A 20 kN fatigue actuator swings between two uprights. This part joins the uprights to the customer's test bed. Positions count from its centre, x along the thrust.

- Bed: four M20 bolts at x ±155, y ±180 mm, with 37 mm washers.
- Uprights: soles 270 × 45 mm, centred at y ±158 mm. Each is held by M16 screws at x ±120 mm, which reach 23.5 mm below the sole, and located by 8 × 24 mm dowels at x ±60 mm.
- The thrust line is 220 mm above the soles and must be 250 mm above the bed.
- Load: ±20 kN along x for millions of cycles, 42 kN at worst.
- Indoors, some dust and grease.
- 30 a year.

The two heights leave 30 mm between bed and soles, so the part is a flat plate of that thickness. S235 is enough. At 20 kN the overturning moment is 20 kN × 250 mm = 5,000 N·m; over the 335 mm from the far edge to the loaded pair of bolts, that is 7.5 kN a bolt, and 15.7 kN at the worst 42 kN. A tightened M20 clamps with far more.

The outline, 360 × 430 mm, leaves at least 25 mm from each anchor's centre to the edge. The corners are cut off at 20 mm.

It is sawn from ground plate, so the faces need no milling, and the holes are drilled in a jig, where the dowel holes are also reamed. The M16 threads go right through; the screws use 23.5 mm of them, about one and a half diameters. Dowel holes are 12 mm deep and take half of each 24 mm dowel as a press fit. They place the uprights, so the screws only clamp. Paint keeps off rust. The underside, the seats of the soles and washers, and the holes are masked: paint creeps under load and would slacken the screws.

CAD program (FreeCAD, mm):

```python
"""Base plate."""

import FreeCAD as App
import Part
from FreeCAD import Vector

BOTH = (-1, 1)
PRESS_FIT = 0.02
DOWEL_D, DOWEL_L = 8, 24
BASE_L, BASE_W, BASE_T, BASE_CORNER = 360, 430, 30, 20
ANCHOR_X, ANCHOR_Y = 155, 180
ANCHOR_HOLE_D = 22
UPRIGHT_T = 45
FOOT_BOLT_D = 16
FOOT_BOLT_X = 120
FOOT_DOWEL_X = 60
COLLAR_T = 5
FRAME_W = 200
RELIEF = 0.5  # the yoke between the uprights is this much wider than the frame on each side
CHEEK_T = 30
YOKE_W = FRAME_W + 2 * RELIEF
CHEEK_Y = YOKE_W / 2 + CHEEK_T
UPRIGHT_Y = CHEEK_Y + COLLAR_T + UPRIGHT_T / 2


def grid(width, height):
    return [(a * width / 2, b * height / 2) for a in BOTH for b in BOTH]


def hole(x, y, diameter, depth):
    return Part.makeCylinder(diameter / 2, depth, Vector(x, y, BASE_T - depth))


HALF_DOWEL = DOWEL_L / 2

plate = Part.makeBox(BASE_L, BASE_W, BASE_T, Vector(-BASE_L / 2, -BASE_W / 2, 0))
corners = [e for e in plate.Edges if e.BoundBox.ZLength > BASE_T / 2]
plate = plate.makeChamfer(BASE_CORNER, corners)

# anchor bolts
holes = [hole(x, y, ANCHOR_HOLE_D, BASE_T) for x, y in grid(2 * ANCHOR_X, 2 * ANCHOR_Y)]
# foot bolts
holes += [hole(x, y, FOOT_BOLT_D, BASE_T) for x, y in grid(2 * FOOT_BOLT_X, 2 * UPRIGHT_Y)]
# foot dowels: drilled, then reamed
for x, y in grid(2 * FOOT_DOWEL_X, 2 * UPRIGHT_Y):
    drilled = hole(x, y, DOWEL_D - 0.2, HALF_DOWEL + 0.5)
    reamed = hole(x, y, DOWEL_D - PRESS_FIT, HALF_DOWEL)
    holes.append(drilled.fuse(reamed).removeSplitter())

result = plate.cut(Part.makeCompound(holes))
Part.show(result)
```
